Two rope sheaves on a lifting mast sit in forks that are open at the top, and a slack 3 mm rope could jump out there. Close that opening. From the pin's axis: the sheave is 60 mm across and 16 mm wide; the fork is 33 mm over its cheeks, which end 25 mm up; each cheek has an M4 thread in its outer face, 18 mm up; outside the cheeks, the pin's head and its clip reach 8 mm up. Nothing may stand higher than 33 mm, because one of the two forks is at the very top of the mast, under the ceiling. The rope only brushes this part, but mortar and water get everywhere. That makes 400 a year.

There are 3 mm between the sheave's rim and the height limit, and both the gap and the metal must fit in them. I set the inside 31 mm above the pin, so the gap to the rim is 1 mm, a third of the rope's thickness, and the rope can't pass. Sheet of 1.9 mm then brings the top to 32.9 mm.

The cap is a U of stainless 304, laser cut and folded twice with a 2 mm inside radius. It is 33 mm wide inside, to sit over the cheeks, and 34 mm long. The cheeks end 6 mm below the roof, so the folds' radii touch nothing. The legs come down to 10 mm above the pin's axis, past the threads and 2 mm clear of the pin's clip, and each has one 4.5 mm hole. Bare stainless suits a place where rope and grit would scrape off paint.

CAD program (CadQuery, mm):

```python
"""Sheave cap. It straddles a fork whose pin lies on x; the origin is on the pin's axis, and +y is up."""

import cadquery as cq

SHEET = 1.9
BEND_R = 2  # inside radius of every fold
CLEAR = {3: 3.4, 4: 4.5, 5: 5.5, 6: 6.6, 8: 9, 10: 11}
FORK_W = 33
ROPE_D = 3
SHEAVE_D = 60
RIM_GAP = ROPE_D / 3  # between the sheave's rim and the cap, so that a slack rope stays in the groove
SLOT_L = SHEAVE_D + 2 * RIM_GAP
CAP_L = 34
CAP_FROM = 10
CAP_SCREW_AT = 18


def block(width, top, radius):
    """A block from CAP_FROM up to the top, with its two upper long edges rounded."""
    return (
        cq.Workplane("XY", origin=(0, CAP_FROM, 0))
        .box(width, top - CAP_FROM, CAP_L, centered=(True, False, True))
        .edges("|Z and >Y")
        .fillet(radius)
    )


CAP_X, CAP_TOP = FORK_W / 2 + SHEET, SLOT_L / 2 + SHEET

screw_holes = (
    cq.Workplane("YZ", origin=(0, CAP_SCREW_AT, 0))
    .circle(CLEAR[4] / 2)
    .extrude(FORK_W, both=True)
)

cap = (
    block(2 * CAP_X, CAP_TOP, BEND_R + SHEET)
    .cut(block(FORK_W, SLOT_L / 2, BEND_R))
    .cut(screw_holes)
)

result = cap
```
